Needed: a tyre for the driven wheels of a light classroom robot that runs on desks and mats.
- Hub: plastic, also used as a toothed wheel. 28 teeth, tips at 29 mm radius, 7 mm wide at the tips and widening to 8.6 at 26 mm radius.
- The axle lies 35 mm above the floor.
- Load: up to 2.6 N a wheel when the nose lifts. The drive slips at 0.12 N m.
- Pupils pull the tyre off to use the bare hub and put it back, without tools or glue.
- Room: 8 mm each side of the hub's middle plane, as leads hang beside the wheel.
- 60,000 a year.

At the rim the drive holds up to 0.12 N m / 35 mm = 3.4 N before it slips, more than the wheel carries, so grip counts. I choose natural rubber, pressed and cured in a mould that parts in the middle plane.

The tyre is 70 mm across and 12 mm wide. Inside, a channel 7.4 mm wide takes the 7 mm tooth tips. Its floor is at 28.6 mm radius, so the tyre stretches by 1.4% over the teeth and holds by that. The lips reach 0.3 mm further in and keep it from walking off sideways, yet still strip over the teeth by hand. Whether it creeps round at full torque is to be tested.

Behind the channel the section is hollow, 4.4 mm wide, so that the crown can give under a light load. The crown is 2.7 mm thick. Twenty-four grooves, 1.2 mm deep, leave 1.5 mm under them.

CAD program (CadQuery, mm):

```python
"""Tyre."""

import cadquery as cq

TYRE_R = 35
WHEEL_TURN = -3
HUB_TIP = 29
TYRE_W, TYRE_LIP, TYRE_SHOULDER, BEAD_R, BEAD_STEP = 12, 28.3, 2.6, 30.4, 0.3
TYRE_WALL, TYRE_HOLLOW, TYRE_CHANNEL, TYRE_STRETCH = 2.7, 4.4, 7.4, 0.4  # it is hollow, and stretched over the teeth
TREADS, TREAD_W, TREAD_DEPTH, TREAD_SIDE = 24, 2.6, 1.2, 32.4


def make_tyre():
    side, seat = TYRE_W / 2, HUB_TIP - TYRE_STRETCH
    outline = [
        (TYRE_R + 1, side + 1),
        (TREAD_SIDE, side + 1),
        (TREAD_SIDE, side - 0.8),
        (TYRE_R - TREAD_DEPTH, side - TYRE_SHOULDER),
    ]
    groove = (
        cq.Workplane("XZ")
        .polyline(outline + [(x, -z) for x, z in reversed(outline)])
        .close()
        .extrude(TREAD_W / 2, both=True)
    )
    tyre = (
        cq.Workplane("XZ")
        .moveTo(TYRE_R - TYRE_WALL, 0)
        .lineTo(TYRE_R - TYRE_WALL, TYRE_HOLLOW / 2 - 1.5)
        .tangentArcPoint((-1.5, 1.5))
        .lineTo(seat, TYRE_HOLLOW / 2)
        .lineTo(seat, TYRE_CHANNEL / 2)
        .lineTo(TYRE_LIP, TYRE_CHANNEL / 2)  # the lips close over the hub's teeth
        .lineTo(TYRE_LIP, side - BEAD_STEP - 0.4)
        .tangentArcPoint((0.4, 0.4))
        .lineTo(BEAD_R, side - BEAD_STEP)
        .lineTo(BEAD_R, side)
        .lineTo(TYRE_R - TYRE_SHOULDER, side)
        .tangentArcPoint((TYRE_SHOULDER, -TYRE_SHOULDER))
        .lineTo(TYRE_R, 0)
        .close()
        .revolve(360, (0, 0, 0), (0, 1, 0))
        .mirror("XY", union=True)
    )
    grooves = (
        cq.Workplane("XY")
        .polarArray(0, 180 / TREADS - WHEEL_TURN, 360, TREADS)
        .eachpoint(lambda loc: groove.val().moved(loc))
    )
    return tyre.cut(grooves)


result = make_tyre()
```
